Top modules plug into a robot through three openings in its deck, and drinks get spilled there. This part sits under the openings, above the electronics. Datum: under the middle opening, 32 mm below the deck's underside; x along the row, z up.

- Openings at x 0 and ±77, up to 54 mm across. A notch 12 mm wide runs from the middle one over the beam, to y -36.
- Three sealed, capped sockets with 22 mm barrels, one under each opening, with their nuts below.
- A deck beam runs along the row, from y -20 to -40, its underside at z 2. Its far face, y -40, has M4 threads at x ±120, z 22.
- An electronics tray below reaches to x ±209; whatever falls in must leave beyond that.
- Frame rails stand at x ±217.
- 100 a year.

Catching spills and holding sockets can be one job if the floor that carries the sockets is also a gutter. I bend a channel from 2 mm 5052, laser cut and powder coated.

The floor lies at z 0 and passes under the beam with 2 mm to spare. Behind the beam it turns up 30 mm and is screwed to the beam's far face, so the screws are out of the wet. The gutter alone does not ensure that: what lands in the notch lies on top of the beam, 4 mm from its far face, and can creep under the deck and down behind the upturn onto the electronics. I therefore ask the deck's designer for a 2 mm bead of silicone between deck and beam along that far edge, over the beam's whole length; it must be renewed whenever the deck has been off. On the open side a lip 14 mm high stands with its inner face at y 35. At y 29, just outside the 27 mm radius of the openings, it would be too near: a slow trickle turns under the deck at an opening's edge, and its drops, some 5 mm wide, can hang out to y 32 and would fall past the lip. At y 35 it catches them with 3 mm to spare.

The channel is open at both ends. Its upturn and lip are 422 mm long and end at x ±211, 2 mm beyond the tray. That is too little for a plain edge: a slow trickle turns under it and hangs in drops some 5 mm wide, which can fall on the tray. So the floor runs on into a tongue at each end, bent down 10 mm with its outer face at x ±215; drops fall from its lower edge, at least 4 mm beyond the tray, and 2 mm stay free to the rails. The tongues keep 1 mm off the bends of upturn and lip, whose ends stay plain. Once the channel is screwed to the beam, a dab of silicone therefore fills each corner at the ends, 5 mm in from the wall and so 2 mm over the tongue's side, and turns the liquid onto the tongue. The floor is level, so a film will stay on it; the sockets' seals have to cope with that, and the run-off still needs a test.

Three holes of 22.3 mm hold the sockets right under the openings, where a hand can reach the caps.

The part in CadQuery (millimetres):

```python
"""Socket shelf. The front gutter, which holds a top module's three sealed sockets."""

import cadquery as cq

DECK_Z = 310
OPENING_PITCH = 77
NOTCH_REACH = 30
PANEL_T, PANEL_R = 2, 2
BAR = 20
PANEL_HOLE = 22.3
GUTTER_Z, GUTTER_HALF, GUTTER_REACH, GUTTER_LIP, GUTTER_SCREW_X = 278, 211, 37, 14, 120
DRIP_X, DRIP_DROP = 215, 10  # outer face and depth of the tongue at each end
CLEAR = {3: 3.4, 4: 4.5, 5: 5.5, 6: 6.6, 8: 9}
SIDES = (1, -1)
RAIL_Z = DECK_Z - BAR / 2
GUTTER_Y = NOTCH_REACH + BAR / 2  # from a row of openings to the far face of its beam


def make_gutter():
    """Runs under a row of deck openings and their beam, and sheds what falls through beyond both sides of the electronics tray. Origin under the middle opening."""
    back, top = -GUTTER_Y - PANEL_T, DECK_Z - GUTTER_Z - 2
    inset = PANEL_R + 1  # the tongues' sides keep 1 mm off the bends
    gutter = (
        cq.Workplane("YZ", origin=(-GUTTER_HALF, 0, 0))
        .polyline([
            (back, top),
            (back, -PANEL_T),
            (GUTTER_REACH, -PANEL_T),
            (GUTTER_REACH, GUTTER_LIP),
            (GUTTER_REACH - PANEL_T, GUTTER_LIP),
            (GUTTER_REACH - PANEL_T, 0),
            (-GUTTER_Y, 0),
            (-GUTTER_Y, top),
        ])
        .close()
        .extrude(2 * GUTTER_HALF)
    )
    gutter = gutter.edges("|X").edges("<<Z[-2]").fillet(PANEL_R)
    gutter = gutter.edges("|X").edges("<Z").fillet(PANEL_R + PANEL_T)

    # The floor once more, with a tongue bent down at each end, from which drops fall clear of the tray
    drip = (
        cq.Workplane("XZ", origin=(0, inset - GUTTER_Y, 0))
        .polyline([
            (-DRIP_X, -DRIP_DROP),
            (-DRIP_X, 0),
            (DRIP_X, 0),
            (DRIP_X, -DRIP_DROP),
            (DRIP_X - PANEL_T, -DRIP_DROP),
            (DRIP_X - PANEL_T, -PANEL_T),
            (PANEL_T - DRIP_X, -PANEL_T),
            (PANEL_T - DRIP_X, -DRIP_DROP),
        ])
        .close()
        .extrude(-(GUTTER_Y + GUTTER_REACH - PANEL_T - 2 * inset))
    )
    drip = drip.edges("|Y").edges(">>Z[-2]").fillet(PANEL_R)
    drip = drip.edges("|Y").edges(">Z").fillet(PANEL_R + PANEL_T)

    return (
        gutter.union(drip)
        .copyWorkplane(cq.Workplane("XZ", origin=(0, back, 0)))
        .pushPoints([(s * GUTTER_SCREW_X, RAIL_Z - GUTTER_Z) for s in SIDES])
        .hole(CLEAR[4])
    )


result = (
    make_gutter()
    .copyWorkplane(cq.Workplane("XY"))
    .rarray(OPENING_PITCH, 1, 3, 1)
    .hole(PANEL_HOLE)
)
```
